We need an anchor for the palm strap of a hand exoskeleton, one on each side of the hand, so 40 a year.

The strap is 10 mm wide and 1 mm thick. It has to turn round something centred 18.6 mm below the top of the hand base, and pulls with up to 15 N in each of its two runs. The base offers a pocket that is open below, 15.1 mm long and 2.68 mm wide. Its roof is 1.6 mm below the base's top and its mouth 11 mm below. Two M2 cap screws come in through the pocket's outer wall, 6 mm below the base's top and 2.5 mm to each side of the middle. There is no room for nuts behind them. The part lies beside the palm, against skin and sweat.

With no room for nuts, the part itself must hold the M2 threads. Sheet of 2.28 mm gives 2.28/0.4 = 5.7 turns and still slides into the 2.68 mm pocket.

It is a flat plate, 14.5 mm wide and 17.5 mm long, with a slot of 11 x 2.4 mm near its lower end. The bar that remains below the slot is 1.8 mm deep, and the strap turns round it. Two runs of 15 N make 30 N. Taken at mid-span of a free 11 mm bar, that gives 30 x 11/4 = 83 N mm on a section of 2.28 x 1.8²/6 = 1.23 mm³, or 67 MPa. For 6061-T6 this is ample, while a printed nylon bar of this size would be past its strength.

Laser cutting makes the outline and the slot in one pass. The outer corners have a 2 mm radius, since the plate lies beside the palm. The edges should be tumbled, so that they don't cut the tape, and clear anodising would protect it from sweat.

CAD program (OpenSCAD, mm):

```openscad
// Strap eye.

$fn = 96;

plate_t = 2.28;
m2_tap = 2;
eye_l = 14.5;
eye_top = -2;
eye_low = -19.5;
eye_bar = 1.8;
eye_slot = 2.4;
eye_screws = [[-2.5, -6], [2.5, -6]];
palm_w = 10;

module rounded_rect(size, r) {
    offset(r = r)
        square([size[0] - 2 * r, size[1] - 2 * r], center = true);
}

linear_extrude(height = plate_t)
    difference() {
        translate([0, (eye_top + eye_low) / 2])
            rounded_rect([eye_l, eye_top - eye_low], 2);

        translate([0, eye_low + eye_bar + eye_slot / 2])
            rounded_rect([palm_w + 1, eye_slot], 0.5);

        for (spot = eye_screws)
            translate(spot)
                circle(d = m2_tap);
    }
```
